A drone's tail boom is carried by upright aluminium plates, 2 mm thick. Along the wheel bay nothing supports a plate's lower edge, and the tail's load presses on it endwise. This part keeps the right-hand plate's edge straight.

- Datum: the nacelle's axis; lengths run aft from the front screw.
- The plate's outer face is 29 mm from the axis, and its lower edge 38 mm below it.
- Large holes in the plate reach down to 19 mm below the axis.
- M4 screws of neighbouring units pass plate and part at 0 and 453 mm, both 30 mm below the axis.
- The wheel fills the inner side. Outside, a round skin has an inner radius of 54.1 mm.
- Load: 1.3 kN of compression along the edge.
- Two per aircraft, 48 a year.

A bare strip of 2 mm plate, 19 mm deep and 453 mm long, would buckle under a few tens of newtons. The edge needs depth sideways, and the wheel leaves room only outside.

Stock angle gives that depth with no tooling: 15 × 15 × 1.5 mm in 6061-T6, sawn to 472 mm. Its second moment against sideways bending is about 910 mm⁴, so between the end screws it buckles at π² × 69,000 × 910 / 453² = 3.0 kN, over twice the load.

The flat leg lies from 22 to 37 mm below the axis, between the plate's large holes and its edge. The standing leg is at the top. Its corner is 50 mm from the axis and clears the skin by 4 mm. Placed at the bottom, it would strike the skin.

Five 4 mm rivets, 70 mm apart, join it to the plate. They share one line with the two M4 clearance holes.

CAD program (build123d, mm):

```python
"""Right boom chord. X = 0 lies 22 mm below the nacelle's axis, Y = 0 on the plate's outer face, and Z = 0 is 115 mm ahead of the front screw."""

from collections import namedtuple
from functools import cache
from build123d import *

CLEAR = {3: 3.4, 4: 4.5, 5: 5.5, 6: 6.6, 8: 8.4}
RIVET_HOLE = 4.1
ANGLE_WALL = 1.5  # of the stock angles
HINGE_X = -238
BOOM_Y = 480
BOOM_DROP = 106
CHORD, CHORD_ENDS, CHORD_TOP, CHORD_RIVETS = 15, (-576, -104), -22, (-470, -400, -330, -260, -190)  # the angle along a plate's lower edge
SOCKETS = (-568, -688)
SOCKET_SCREW_Z = 30
HANGERS = (-160, -300)
HANGER_SCREWS = ((-9, 9), (-20,))
MAIN_PIVOT = (-145, -50)
RETRACT_SIDE_SCREWS = ((30, 72), (20, 38))


def grid(xs, ys):
    return [(x, y) for x in xs for y in ys]


def block(x, y, z):
    """A box between two limits on each axis."""
    (x0, x1), (y0, y1), (z0, z1) = sorted(x), sorted(y), sorted(z)
    return Solid.make_box(x1 - x0, y1 - y0, z1 - z0, Plane((x0, y0, z0)))


def rod(at, along, d, length):
    return Solid.make_cylinder(d / 2, length, Plane(at, z_dir=along))


def angle_bar(width, height, wall, z0, z1):
    """Stock angle along z, its heel on the axis and its legs along x and y."""
    return block((0, width), (0, wall), (z0, z1)) + block((0, wall), (0, height), (z0, z1))


def naca_4415(u, face):
    camber = 0.25 * (0.8 * u - u * u) if u < 0.4 else (0.2 + 0.8 * u - u * u) / 9
    return camber + face * (0.75 * (0.2969 * u ** 0.5 - 0.126 * u - 0.3516 * u ** 2 + 0.2843 * u ** 3 - 0.1036 * u ** 4) + 0.004 * u)


def wing_height(u, face):
    """Share of the chord above (face 1) or below (-1) the chord line at u behind the nose: flat underneath, for hatches and pylons."""
    return naca_4415(u, face) if face > 0 or u < 0.28 else naca_4415(0.28, -1) + (u - 0.28) / 0.72 * (-0.004 - naca_4415(0.28, -1))


Foil = namedtuple("Foil", "root taper hinge wall height sweep")
WING = Foil(472, 0.053, 0.7, 1.2, wing_height, 0)


def chord(foil, y):
    return foil.root - foil.taper * y


def skin_z(foil, x, y, face):
    return chord(foil, y) * foil.height(foil.hinge - x / chord(foil, y), face)


def under_wing(x, y):
    """On the wing's flat underside, in the frame of the wing root."""
    return Pos(x, y, skin_z(WING, x - HINGE_X, y, -1))


def hanger_screws():
    """x and z, in the frame of the wing root."""
    return [(x + dx, round(under_wing(x, BOOM_Y).position.Z) + dz) for x in HANGERS for dx, dz in grid(*HANGER_SCREWS)]


def plate_screws():
    """x and z of the screws in a boom plate: hangers, retract unit, front socket, rear socket."""
    hangers = [(x, z + BOOM_DROP) for x, z in hanger_screws()]
    return hangers, [(MAIN_PIVOT[0] + x, MAIN_PIVOT[1] + z) for x, z in grid(*RETRACT_SIDE_SCREWS)], *(grid((x,), (SOCKET_SCREW_Z, -SOCKET_SCREW_Z)) for x in SOCKETS)


def on_chord(x, z):
    return z < CHORD_TOP and x < CHORD_ENDS[1]


def chord_holes():
    """x and diameter: rivets, and the screws of retract unit and front socket."""
    return [(x, RIVET_HOLE) for x in CHORD_RIVETS] + [(x, CLEAR[4]) for screws in plate_screws()[1:3] for x, z in screws if on_chord(x, z)]


@cache
def make_boom_chord(side):
    """Keeps a boom plate's lower edge from buckling along the wheel bay. X runs down, Y outward, Z aft on side -1 and forward on side 1"""
    with BuildPart() as chord_angle:
        add(angle_bar(CHORD, CHORD, ANGLE_WALL, *sorted(side * x for x in CHORD_ENDS)))
        add([rod((CHORD_TOP + SOCKET_SCREW_Z, 0, side * x), (0, 1, 0), d, ANGLE_WALL) for x, d in chord_holes()], mode=Mode.SUBTRACT)
    return chord_angle.part


result = make_boom_chord(-1)
```
